Each battery hangs under an arm in a rectangular frame round its top edge. Design the member that closes the frame at either end.

The pack is 290 × 170 × 92 mm and weighs 9.5 kg. From its centre, the two long members have their inner faces 85.5 mm to each side. They lie on top of your part and are riveted to it 78 mm each side of the middle and 138 mm along the pack. Two M5 screws from below hold the frame to spacers at the same 138 mm, 48 mm each side. The pack's top lies 6 mm below the face on which the long members rest, and their screws' heads are 2.75 mm high.

The part must also stop the pack from sliding endways, with 0.5 mm of play. In a 3 g landing each rivet brings 70 N. Salt spray is normal. Yearly need: 160.

A flat leg to bolt through and an upright leg to stop the pack make an angle, so I saw it from extruded 6063-T6, 15.875 × 15.875 × 1.2 mm. It needs no bending tool.

The length is 170 mm, which leaves 0.5 mm to each long member. The flat leg points inward over the pack. Below it, 4.8 mm remains above the pack, enough for the 2.75 mm screw heads. The other leg hangs down at the pack's end and overlaps it by about 10 mm.

All four holes lie 8.7 mm from the heel: 5.5 mm at 48 mm from the middle for the screws, and 4.2 mm at 78 mm for the rivets. Between rivet and screw the lever is 30 mm, so a hard landing gives 2,100 N mm and about 29 MPa at the screw hole. The thin section is enough. Tumbling takes off the sharp edges near the pack, and anodising resists the salt.

CAD program (FreeCAD, mm):

```python
"""End rail, drawn along z from its middle: from the heel, x points inward over the pack, and y points down from the face on which the long members rest."""

import FreeCAD as App
import Part
from FreeCAD import Vector

CLEAR = {3: 3.4, 4: 4.5, 5: 5.5, 6: 6.6, 8: 9}
SIDES = (-1, 1)
Y = Vector(0, 1, 0)
HANGERS = (218, 494)
HANGER_SCREW = 48
PACK = (290, 170, 92)
PACK_R = 356
PACK_PLAY = 0.5
RAIL = 15.875
RAIL_T = 1.2
RIVET_HOLE = 4.2


def drill(part, holes):
    """Cuts holes in the part."""
    return part.cut([Part.makeCylinder(d / 2, depth, at, along) for at, along, d, depth in holes])


def block(x0, x1, y0, y1, z0, z1):
    """A box between two corners."""
    return Part.makeBox(x1 - x0, y1 - y0, z1 - z0, Vector(x0, y0, z0))


RACK_END, RACK_HALF = (size / 2 + PACK_PLAY + RAIL_T for size in PACK[:2])
RACK_BOLT = HANGERS[1] - PACK_R
RAIL_GAUGE = RACK_END - RACK_BOLT  # from an angle's heel to its holes
RACK_RIVET = RACK_HALF - RAIL_GAUGE
RAILS = {"End rail": (PACK[1] / 2, [(HANGER_SCREW, CLEAR[5]), (RACK_RIVET, RIVET_HOLE)])}


def angle_bar(leg, thick, start, end, holes):
    angle = block(0, leg, 0, leg, start, end)
    angle = angle.cut(block(thick, leg, thick, leg, start, end))
    return drill(angle, holes)


def rail_holes(name):
    return [(Vector(RAIL_GAUGE, 0, s * z), Y, d, RAIL_T + 1) for z, d in RAILS[name][1] for s in SIDES]


name = "End rail"

result = angle_bar(RAIL, RAIL_T, -RAILS[name][0], RAILS[name][0], rail_holes(name))
Part.show(result)
```
